The encoder cable enters the motor under a small cap, which this note is about. It presses the seal down, grips the cable's rubber bush and takes a 50 N pull on the cable.

Measure from the flat seat and the line of the two M2 screws, 6.3 either side of the middle; the cable leaves forward. The seat is 19 wide, from 9.5 ahead to 7 behind, narrowing to 10.4 at its front edge. The seal on it is 1.1 thick, to be squeezed to 0.8, and has holes 4.1 across round the screws. The cable is 4.6 across with its axis 3.35 above the seat. Its bush, wall 1.05, runs from 7.6 to 5.3 ahead. A brass ferrule, 5.6 across, is crimped on the sheath from 4.05 to 1.55 ahead. Behind it seven thin wires turn down through an opening in the seat, 5 wide, from 5.3 ahead to 4.5 behind. Screw washers are 4.3 across.

IP55, 92 °C, 20,000 a year.

The cap is moulded in glass-filled PBT, with its openings facing down so that the mould needs no slide.

Its base is round in front, radius 8.6, which follows the narrowing seat, and flat at the tail. The cap is 17.2 wide and 14.5 long. The screws stand on ledges 2.3 high in recesses of 2.5 radius. Collars 0.8 high under them fix the seal's squeeze at 27 %.

Inside, from front to back:
- A tunnel 0.3 tighter than the bush presses it onto the sheath.
- A rib about 1 mm thick is notched to 2.35 radius. The sheath passes and the ferrule does not. Over the upper half they meet on about 3.6 mm², so 50 N gives 14 MPa.
- A bay holds the ferrule, and a lane leads the wires to the opening.

The roof is 6.7 high at the tail, rises to about 8 over the bush and falls toward the cable.

CAD program (build123d, mm):

```python
"""Encoder cap. z = 0 is its underside, 0.8 above the seat; x = 0 is the line of the screws, and the cable leaves toward -x."""

import math
from build123d import *

WIDTH = 80
SEAL_T = 1.1
SEAL_GAP = 0.8
CAP_STOP_D = 4
SQUEEZE = SEAL_T - SEAL_GAP
CAP_HOLE = 2.4
CAP_RECESS_R = 2.5
CAP_DRAFT = 1.5
ENCODER_R = 8.7
ENCODER_NOSE = -8.2
ENCODER_TAIL = 6.3
ENCODER_ROOF = [(-9, -1.6, -5), (-7, 1.2, -1.3), (-5, 1.2, 0), (-3, 0.6, 0), (-1, 0.2, 0), (1, 0, 0), (3, 0, 0), (5, 0, 0), (7, 0, 0)]  # along the cap: rise of its middle and of its sides
ENCODER_CORNER_R, ENCODER_EDGE_R = 1, 0.4
ENCODER_LEDGE, ENCODER_H, ENCODER_HOOD = 2.3, 6.7, 6.1
ENCODER_SCREW_Y = 6.3
ENCODER_CABLE = 4.6
ENCODER_BUSH_L = 2.9
FERRULE_D, FERRULE_L, FERRULE_AT = 5.6, 2.5, -4.05  # crimped on the sheath and caught behind a rib of the cap
ENCODER_WALL = 1.2
BUSH_WALL = 1.05
HANGING = (Align.CENTER, Align.CENTER, Align.MAX)


def polar(radius, angle):
    return radius * math.cos(math.radians(angle)), radius * math.sin(math.radians(angle))


def both_sides(half):
    """A whole outline, anticlockwise, from its half on the +y side."""
    return [(x, -y) for x, y in half] + half[::-1]


def outline(points, radius=0, plane=Plane.XY):
    with BuildSketch(plane) as sketch:
        clockwise = sum(a[0] * b[1] - a[1] * b[0] for a, b in zip(points, [*points[1:], points[0]])) < 0
        Polygon(*(points[::-1] if clockwise else points), align=None)
        if radius:
            fillet(sketch.vertices(), radius)
    return sketch.sketch


def drafted(sketch, height, angle, radius=0):
    """Each face of the sketch extruded, its sides leaning in by the draft angle, its corners rounded."""
    solids = []
    for face in sketch.faces():
        seat = Plane(face)
        with BuildPart() as prism:
            extrude(face, amount=height)
            if angle:
                draft(prism.solid().faces().filter_by(lambda f: abs(f.normal_at().dot(seat.z_dir)) < 0.5), seat, math.copysign(angle, height))
            if radius:
                fillet(prism.edges().filter_by(lambda e: abs(e.tangent_at().dot(seat.z_dir)) > 0.5), radius)
        solids += prism.solids()
    return Part(solids)


ENCODER_SCREWS = [(0, side * ENCODER_SCREW_Y) for side in (-1, 1)]


def arch(x, cable, grow, low):
    """Section of a cable bush, across the cable, over a seat at z = low."""
    radius = cable / 2 + BUSH_WALL
    with BuildSketch(Plane.YZ.offset(x)) as sketch:
        with BuildLine():
            side = Vector(polar(radius + grow, 4)) + Vector(0, low + radius)
            other = Vector(-side.X, side.Y)
            ThreePointArc(side, (0, low + 2 * radius + grow), other)
            spread = (side.Y - low) * math.tan(math.radians(4))
            Polyline(other, (other.X - spread, low), (side.X + spread, low), side)
        make_face()
    return sketch.sketch


def encoder_cap_room():
    """Tunnel of the bush, a rib notched for the sheath, the ferrule's bay, and the lane of the cores."""
    front, tail, lane = ENCODER_NOSE, ENCODER_TAIL, ENCODER_SCREW_Y - CAP_RECESS_R - ENCODER_WALL
    bay, bay_end = FERRULE_D / 2 + 0.3, FERRULE_AT + FERRULE_L
    with BuildPart() as room:
        add(drafted(outline(both_sides([(FERRULE_AT - 0.1, bay), (bay_end, bay), (bay_end + 1, lane), (tail - ENCODER_WALL - 0.1, lane)])), ENCODER_H - ENCODER_WALL, CAP_DRAFT, 0.3))
        extrude(arch(front - 1, ENCODER_CABLE, -SQUEEZE, -SEAL_GAP), amount=ENCODER_BUSH_L + 1.1, dir=(1, 0, 0))
        extrude(arch(front, ENCODER_CABLE, 0.05 - BUSH_WALL, -SEAL_GAP), amount=bay_end - front, dir=(1, 0, 0))
    return room.part


def encoder_plan(inset=0, corner_r=0):
    with BuildSketch() as sketch:
        with Locations((ENCODER_NOSE + ENCODER_R, 0)):
            Circle(ENCODER_R - inset)
        split(bisect_by=Plane.YZ.offset(ENCODER_TAIL - inset), keep=Keep.BOTTOM)
        if corner_r:
            fillet(sketch.vertices(), corner_r)
    return sketch.sketch


def encoder_roof():
    """Flat over the tail, crowned over the bush, and rounding down toward the cable."""
    wide = ENCODER_HOOD + 0.2
    with BuildPart() as roof:
        for x, middle, side in ENCODER_ROOF:
            with BuildSketch(Plane.YZ.offset(x)):
                with BuildLine():
                    crown = Bezier((-wide, ENCODER_H + side), (0, ENCODER_H + 2 * middle - side), (wide, ENCODER_H + side))
                    Polyline(crown @ 1, (wide, -1), (-wide, -1), crown @ 0)
                make_face()
        loft()
    return roof.part


with BuildSketch() as hood:
    add(encoder_plan())
    Rectangle(WIDTH, 2 * ENCODER_HOOD, mode=Mode.INTERSECT)
    with Locations(*ENCODER_SCREWS):
        Circle(CAP_RECESS_R, mode=Mode.SUBTRACT)
with BuildPart() as cap:
    add(drafted(hood.sketch, ENCODER_H + 2, CAP_DRAFT, ENCODER_CORNER_R))
    add(encoder_roof(), mode=Mode.INTERSECT)
    fillet(cap.faces().sort_by(Axis.Z)[-1].edges(), ENCODER_EDGE_R)
    add(drafted(encoder_plan(inset=0.1), ENCODER_LEDGE, CAP_DRAFT, ENCODER_CORNER_R))  # the screws' ledges run out into the hood
    add(encoder_cap_room(), mode=Mode.SUBTRACT)
    with Locations(*ENCODER_SCREWS):
        Cylinder(CAP_STOP_D / 2, SEAL_GAP, align=HANGING)
        Hole(CAP_HOLE / 2)

result = cap.part
```
